The chassis of a walk-behind glazing robot needs a top plate that steadies its mast and its steering tube, and that carries covers and controls. 120 a year, used outdoors.

Measured from the steering axis, along the centre line:
- Steering tube: 80 mm outside, upright on the axis, welded in. A kerb strike pushes its top sideways with 9 kN.
- Mast: 100 mm square tube, its corners rounded to 12 mm, leaning back 16°, its middle 320 mm ahead at the plate's top. It is welded in.
- Three hose bundles, up to 30 mm thick, rise side by side close in front of the mast, about 395 mm ahead.
- Covers lie on the top from 78 to 110 mm off centre, held by M6 screws 92 mm off centre: 325 and 55 mm ahead, 200 mm behind.
- Stop button M22 x 1, 100 mm ahead. Gauges M10 x 1, 170 and 225 mm ahead. Two M12 glands, 68 mm ahead and 28 mm off centre.
- Two lengthwise plates, 100 mm apart, and a bulkhead 352 mm ahead are welded on from below. A steering stop 140 mm wide is welded on top, 44 to 56 mm ahead.
- Available length: 410 mm ahead to 232 mm behind.

Everything here lies in one plane, so the deck is a flat laser-cut plate of S355, 8 mm thick and 220 mm wide. The steering tube presses on it edgewise: 9,000 / (80 × 8) = 14 MPa. The thickness serves the threads more than the load. An M6 x 8 screw through the 2 mm cover gets six turns in it, so the covers need no nuts underneath.

The mast's opening is a slot, not a window. It is 100.6 mm wide and runs out through the front edge, so the hose bundles rise in the same opening, just ahead of the mast. The slot's rear end is set back to suit the mast's 16° lean, and its inner corners have a 4 mm radius.

The steering tube's hole is 80.3 mm, which leaves 0.15 mm all round for fitting before welding. The gland holes keep 27 mm of plate between themselves and that hole. The cover, gauge, gland and button threads are tapped after welding.

The part in FreeCAD (millimetres):

```python
"""Deck. x runs to the rear from the front axle, so the steering axis is at x = WHEELBASE; z = 0 is the plate's underside.
DECK_Z and the second number of PIVOT, a point on the mast's axis, are heights above the floor."""

import math
import FreeCAD as App
import Part
from FreeCAD import Vector

WHEELBASE = 1130
PLATE = 8
WELD_GAP = 0.15
BAND_X = 722
DECK_Z, DECK_REAR, DECK_HALF = 785, 1362, 110
DECK_SCREWS = [(x, y) for y in (-92, 92) for x in (805, 1075, 1330)]
STOP_X, GAUGES_X = 1030, (905, 960)
HOUSING_D = 80
DECK_GLANDS = [(1062, -28), (1062, 28)]
PIVOT = (940, 1237)
MAST_LEAN = 16
MAST = 100


def cos(angle):
    return math.cos(math.radians(angle))


def tan(angle):
    return math.tan(math.radians(angle))


def hole(x, y, radius):
    return Part.makeCylinder(radius, PLATE + 2, Vector(x, y, -1))


slot, y = PIVOT[0] - (PIVOT[1] - DECK_Z) * tan(MAST_LEAN) + MAST / 2 / cos(MAST_LEAN) + 0.2, MAST / 2 + 0.3
deck = Part.makeBox(DECK_REAR - 3 - BAND_X, 2 * DECK_HALF, PLATE, Vector(BAND_X, -DECK_HALF, 0))

notch = Part.makeBox(slot - BAND_X + 1, 2 * y, PLATE + 2, Vector(BAND_X - 1, -y, -1))
corners = [e for e in notch.Edges if e.CenterOfMass.x > slot - 0.01 and abs(e.CenterOfMass.y) > y - 0.01]
notch = notch.makeFillet(4, corners)

holes = [hole(WHEELBASE, 0, HOUSING_D / 2 + WELD_GAP)]
holes += [hole(*p, 3) for p in DECK_SCREWS]
holes.append(hole(STOP_X, 0, 11))
holes += [hole(x, 0, 5) for x in GAUGES_X]
holes += [hole(*p, 6) for p in DECK_GLANDS]

result = deck.cut([notch] + holes)
Part.show(result)
```
